A machine that saws running plastic pipe has a steel housing round its spinning head. The operator changes blades through a door in its side wall and watches the tool through a pane in that door. Sizes are from the doorway's centre.

- Doorway: 318 × 578 mm, in a flat wall. The shut door lies flush with the wall.
- Dust seal: a 4 mm foam frame behind the doorway's edge, its face 14 mm behind the wall's face. The door squeezes it by a third.
- Hinges: M4 screws 145.5 mm to one side, at heights of ±231.5 and ±256.5 mm, into a tapped bar behind the door.
- Handle, with the interlock's tongue behind it: two M5 screws 132 mm to the other side, at ±48 mm.
- Pane: 136 × 340 × 6 mm, centred behind the door; M4 screws at ±59 mm across and 0 and ±154 mm up.
- Chips strike from inside.
- 60 a year.

The door has to close a 318 × 578 mm opening, press evenly on foam and carry a pane, hinges and a lock tongue. At 60 a year I cut it by laser and fold it from 2 mm DC01 sheet, then paint it; that needs no tool of its own.

It measures 312 × 572 mm, which leaves a 3 mm gap all round. Four lips make it a shallow pan. They stiffen the flat sheet, and their edges do the sealing: they reach 15.3 mm behind the door's face, so they sink 15.3 − 14 = 1.3 mm into the 4 mm foam. The lips stop 4 mm short of each corner, so that all four can be bent without meeting. On its own, this leaves a slot 2.8 mm wide at each corner, from the sheet down to the foam, and dust passes through it. So before painting, a 4 mm square steel bar, 15.3 mm long, is welded into each corner, with an unbroken seam along both lips and up over their bends. It fills the 4 × 4 mm notch, where a round rod would touch the lips only along a line. Its outside is ground to the bends' 4 mm radius and its lower end flush with the lips' edges, so the foam meets a rim without gaps.

The window opening is 104 × 308 mm. The pane then overlaps the sheet by 16 mm on every side, and a chip thrown from inside presses it against the door. All screw holes are plain clearance holes, because 2 mm of sheet is too thin for a good thread.

The part in CadQuery (millimetres):

```python
"""Head door."""

import cadquery as cq

DOOR_W = 312
DOOR_H = 572
DOOR_T = 2
DOOR_LIP = 15.3
DOOR_GAP = 3
WINDOW_W = 104
WINDOW_H = 308
PANE_SCREWS = [(x, y) for x in (-59, 59) for y in (-154, 0, 154)]
HINGE_X = -(DOOR_W + DOOR_GAP) / 2
HINGE_Y = 244
HINGE_HOLE_X = 12
HINGE_HOLE_Y = 12.5
HANDLE_X = 132
HANDLE_HOLES = 96
CLEAR = {4: 4.5, 5: 5.5}


def block(across, along, height, foot):
    """A block that stands on z = foot."""
    return cq.Workplane("XY", origin=(0, 0, foot)).box(across, along, height, centered=(True, True, False))


def between_lips(across, along, lip, t):
    """The room between two lips, which are bent with an inside radius of t."""
    return block(across - 2 * t, along, lip - t, -lip).edges("|Y and >Z").fillet(t)


def pan(w, h, lip, t):
    """A sheet with its face on z = 0 and four lips folded toward -z."""
    outer = block(w, h, lip, -lip).edges("|Z or >Z").fillet(2 * t)
    sides = between_lips(w, h - 4 * t, lip, t)
    ends = between_lips(h, w - 4 * t, lip, t).rotate((0, 0, 0), (0, 0, 1), 90)
    return outer.cut(sides).cut(ends)  # what stays in each corner is a welded bar, 2 * t square, ground round outside


def hinge_holes(side):
    return [(HINGE_X + side * HINGE_HOLE_X, i * HINGE_Y + j * HINGE_HOLE_Y) for i in (-1, 1) for j in (-1, 1)]


window = cq.Workplane("XY").box(WINDOW_W, WINDOW_H, 4 * DOOR_T).edges("|Z").fillet(10)

door = (
    pan(DOOR_W, DOOR_H, DOOR_LIP, DOOR_T)
    .cut(window)
    .copyWorkplane(cq.Workplane("XY"))
    .pushPoints(PANE_SCREWS + hinge_holes(1))
    .circle(CLEAR[4] / 2)
    .cutBlind(-DOOR_T)
    .copyWorkplane(cq.Workplane("XY"))
    .pushPoints([(HANDLE_X, y) for y in (-HANDLE_HOLES / 2, HANDLE_HOLES / 2)])
    .circle(CLEAR[5] / 2)
    .cutBlind(-DOOR_T)
)

result = door
```
